A prosthetic foot's rubber shell has an open mouth, about 101 × 60 mm, in a flat rim 69 mm above the floor, and this cap closes it round the ankle. From the back of the heel, the ankle's hinge lies at x 84 and its rear pin at x 63.5, both with screw heads out to y ±24; the 42 mm wide ankle tilts back by up to 26°, takes up x 39 to 98 at the cap's height as it does so, and must not rub. The mouth spans x 18 to 120 and y -31 to 29. The rim is 3.5 mm thick and has four 3 mm holes, at (16, -13), (15, 6), (120, -10) and (123, 15). The cap goes on last, down over the ankle, whose push-button parts are 57 mm across, and comes off by hand for service; it meets rain and sweat, and 1,500 are needed yearly.

The cap has to pass over parts wider than the hole it leaves round the ankle, so it must stretch. That points to TPU, injection moulded. The barbs won't strip out of the mould, though: they are solid and square-backed, and 4.2 mm over a 3 mm neck is an undercut of 40%, where TPU bears 5 to 10%. So each pair of pegs, front and rear, is moulded between two slides that meet at the pegs' middles and open before the cap is pushed out.

The plate is 3 mm thick and about 124 × 69 mm, so it covers the mouth with a margin all round. Its upper edge is rounded over the last millimetre. The window is about 73 × 56 mm with bowed sides, which leaves some 2.5 to 3.5 mm beside the screw heads at the hinge. Near the button it is about 56 mm wide, so the cap gives a little as it goes over the 57 mm.

Four 3 mm pegs pass through the 3.5 mm rim and end in 4.2 mm barbs. They click in by thumb and pull out again without a tool. At (16, -13), however, the shell's side wall comes to about 1.3 mm from the hole's axis just under the rim, so a barb there, 2.1 mm in radius, would dig some 0.8 mm into it. That peg therefore stands at (17, -12), where its barb clears the wall by about half a millimetre. The shell's designer is asked to move the hole there too, 1 mm forward and 1 mm inward, before the moulds are made; over 2 mm of rim stay between it and the mouth. The underside is flat, so the mould parts there.

CAD program (build123d, mm):

```python
"""Top cap. x runs forward from the back of the heel, y from the ankle's middle, z up from the rim, 69 above the floor."""

from build123d import *

RIM_T = 3.5
CAP_T, CAP_EDGE = 3, 1
CAP_OUTLINE = [(7.3, -2.5), (12.3, -15), (24.5, -26), (44, -34.5), (68, -35.5), (95, -31), (114, -24), (126, -11), (131, 8), (126, 21), (110, 30),
               (88, 33), (62, 31.5), (40, 26.5), (22, 18.5), (11, 9)]
CAP_MIDDLE = (68, -1)
WINDOW_BACK, WINDOW_FRONT, WINDOW_BOW, WINDOW_R = 27.8, 101, 4, 8
WINDOW_LATERAL = [(WINDOW_BACK + WINDOW_BOW, -22.5), (62, -29), (WINDOW_FRONT, -22.5)]
WINDOW_MEDIAL = [(WINDOW_BACK + WINDOW_BOW / 2, 18), (68, 27), (WINDOW_FRONT, 23)]
PEGS = [(17, -12), (15, 6), (120, -10), (123, 15)]  # the first keeps its barb clear of the shell's side wall
PEG_D, BARB_D, BARB_L = 3, 4.2, 2.5
DIMPLE_AT, CAP_DIMPLE_D, CAP_DIMPLE_DEPTH = (116.5, 4.5), 3.5, 0.2
HANGING = (Align.CENTER, Align.CENTER, Align.MAX)


def outline(corners, plane=Plane.XZ):
    """A sketch through corners (u, v) or (u, v, radius)."""
    with BuildSketch(plane) as sketch:
        with BuildLine():
            Polyline([c[:2] for c in corners], close=True)
        make_face()
        for u, v, radius in (c for c in corners if len(c) == 3):
            fillet(sketch.vertices().sort_by_distance((u, v))[0], radius)
    return sketch.sketch


def barbed_peg(length):
    """A peg that hangs from z = 0 and hooks under a wall of this thickness."""
    peg, barb, tip = PEG_D / 2, BARB_D / 2, -length - BARB_L
    with BuildPart() as stud:
        revolve(outline([(0, 0), (peg, 0), (peg, -length), (barb, -length), (barb, -length - 0.5), (PEG_D / 3, tip), (0, tip)]), Axis.Z)
    return stud.part


def cap_outline(z, along=1.0, across=1.0):
    x0, y0 = CAP_MIDDLE
    with BuildSketch(Plane.XY.offset(z)) as sketch:
        with BuildLine():
            Spline([(x0 + (x - x0) * along, y0 + (y - y0) * across) for x, y in CAP_OUTLINE], periodic=True)
        make_face()
    return sketch.sketch


def cap_window():
    with BuildSketch() as sketch:
        with BuildLine():
            ThreePointArc(WINDOW_LATERAL)
            ThreePointArc(WINDOW_MEDIAL)
            ThreePointArc(WINDOW_LATERAL[0], (WINDOW_BACK, 0), WINDOW_MEDIAL[0])
            Line(WINDOW_LATERAL[-1], WINDOW_MEDIAL[-1])
        make_face()
        fillet(sketch.vertices(), WINDOW_R)
    return sketch.sketch


x0, y0 = CAP_MIDDLE
half_l, half_w = x0 - CAP_OUTLINE[0][0], y0 - min(y for _, y in CAP_OUTLINE)
edge = [(0, 0), (CAP_T - CAP_EDGE, 0.1), (CAP_T - 0.3 * CAP_EDGE, 0.4 * CAP_EDGE), (CAP_T, 1.1 * CAP_EDGE)]  # height, inset
with BuildPart() as cap:
    loft([cap_outline(z, 1 - inset / half_l, 1 - inset / half_w) for z, inset in edge], ruled=True)
    extrude(cap_window(), CAP_T, (0, 0, 1), mode=Mode.SUBTRACT)
    with Locations((*DIMPLE_AT, CAP_T)):
        Cylinder(CAP_DIMPLE_D / 2, CAP_DIMPLE_DEPTH, align=HANGING, mode=Mode.SUBTRACT)
    with Locations(*PEGS):
        add(barbed_peg(RIM_T))

result = cap.part
```
